Job: send a car's headlamp beam back to the driver, in amber, from the front or rear end of a bike pedal.

The lens drops into a seat in a black plastic holder, open side outward. The seat is 51.4 x 8 mm and 1.8 mm deep with 0.8 mm corner radii and a flat floor; its walls close by 1 degree toward the floor. At the middle of each short end a pocket 4.5 mm wide gives 0.8 mm of extra room. The outer face should finish level with the holder's, since shoes and stones brush past.

It carries no load beyond those knocks. It meets rain, pressure washing, mud and years of sunlight, and water must never reach whatever does the reflecting. Two go on each pedal, so plan for 200,000 a year.

Cube corners moulded into the back of a clear plate return light toward its source. I use amber acrylic, which is clear and stands sunlight, injection moulded in a polished tool.

Light entering square on meets the prism faces at about 55 degrees. Acrylic reflects it totally above 42 degrees against air, but only above about 63 against water. So the back must stay dry: a rim 1 mm wide runs right round it and is glued to the seat's floor.

The lens is 51.1 x 7.7 mm, 0.3 mm smaller than the seat each way, and 1.8 mm thick to finish level. The plate is 1 mm. Four rows of triangular prisms, 1.65 mm a side, fill the 5.7 mm between the rims without gaps. They are 0.67 mm deep in a 0.8 mm recess, so their tips stay clear of the floor.

The sides have 1 degree of draft. The gate goes on one short end, where the seat's pocket takes its stub.

The part in FreeCAD (millimetres):

```python
"""Reflector lens. A plate whose back, inside a sealing rim, is covered by cube corners without gaps."""

import FreeCAD as App
import Part
from FreeCAD import Vector
from math import sqrt, tan, radians

REFLECTOR_H = 10
REFLECTOR_T = 6
REFLECTOR_L = 55
FOOT_H = 3.1
FLOOR_T = 1.1
RIM_T = 1
LENS_T, LENS_RIM, LENS_PLAY, PRISM_SIDE, PRISM_ROWS = 1, 1, 0.3, 1.65, 4
GATE_ROOM = 0.8
LENS_SEAT_L, LENS_SEAT_H = REFLECTOR_L - 2 * (RIM_T + GATE_ROOM), REFLECTOR_H - 2 * RIM_T

height = REFLECTOR_T - FOOT_H - FLOOR_T
length, width = LENS_SEAT_L - LENS_PLAY, LENS_SEAT_H - LENS_PLAY
back, row = height - LENS_T, PRISM_SIDE * sqrt(3) / 2

# three corners of the base, centred in its row, and the tip below their centroid
corners = [
    Vector(-PRISM_SIDE / 2, -row / 2, 0),
    Vector(PRISM_SIDE / 2, -row / 2, 0),
    Vector(0, row / 2, 0),
    Vector(0, -row / 6, -PRISM_SIDE / sqrt(6)),
]
sides = []
for k in range(4):
    triangle = corners[:k] + corners[k + 1:]
    sides.append(Part.Face(Part.makePolygon(triangle + triangle[:1])))
prism = Part.makeSolid(Part.makeShell(sides))

count = int((length - 2 * LENS_RIM) / PRISM_SIDE)
prisms = []
for i in range(-count, count + 1):
    for j in range(PRISM_ROWS):
        p = prism.copy()
        p.Placement = App.Placement(
            Vector(i * PRISM_SIDE / 2, (j - (PRISM_ROWS - 1) / 2) * row, back),
            App.Rotation(Vector(0, 0, 1), 180 * (i + j)),
        )
        prisms.append(p)


def rounded_rect(l, w, r, z):
    x, y = l / 2 - r, w / 2 - r
    centres = [Vector(x, y, z), Vector(-x, y, z), Vector(-x, -y, z), Vector(x, -y, z)]
    arcs = [
        Part.makeCircle(r, c, Vector(0, 0, 1), 90 * k, 90 * (k + 1))
        for k, c in enumerate(centres)
    ]
    edges = []
    for k in range(4):
        start = arcs[k].valueAt(arcs[k].LastParameter)
        following = arcs[(k + 1) % 4]
        end = following.valueAt(following.FirstParameter)
        edges += [arcs[k], Part.makeLine(start, end)]
    return Part.Wire(edges)


def tapered_plate(l, w, r, z_start, z_end, taper):
    """Rounded plate that narrows from z_start to z_end."""
    inset = abs(z_end - z_start) * tan(radians(taper))
    return Part.makeLoft(
        [
            rounded_rect(l, w, r, z_start),
            rounded_rect(l - 2 * inset, w - 2 * inset, r - inset, z_end),
        ],
        True,
        True,
    )


outline = tapered_plate(length, width, 0.8, height, 0, taper=1)
recess = tapered_plate(length - 2 * LENS_RIM, width - 2 * LENS_RIM, 0.3, 0, back, taper=1)

lens = outline.cut(recess).multiFuse(prisms).removeSplitter()

result = lens
Part.show(result)
```
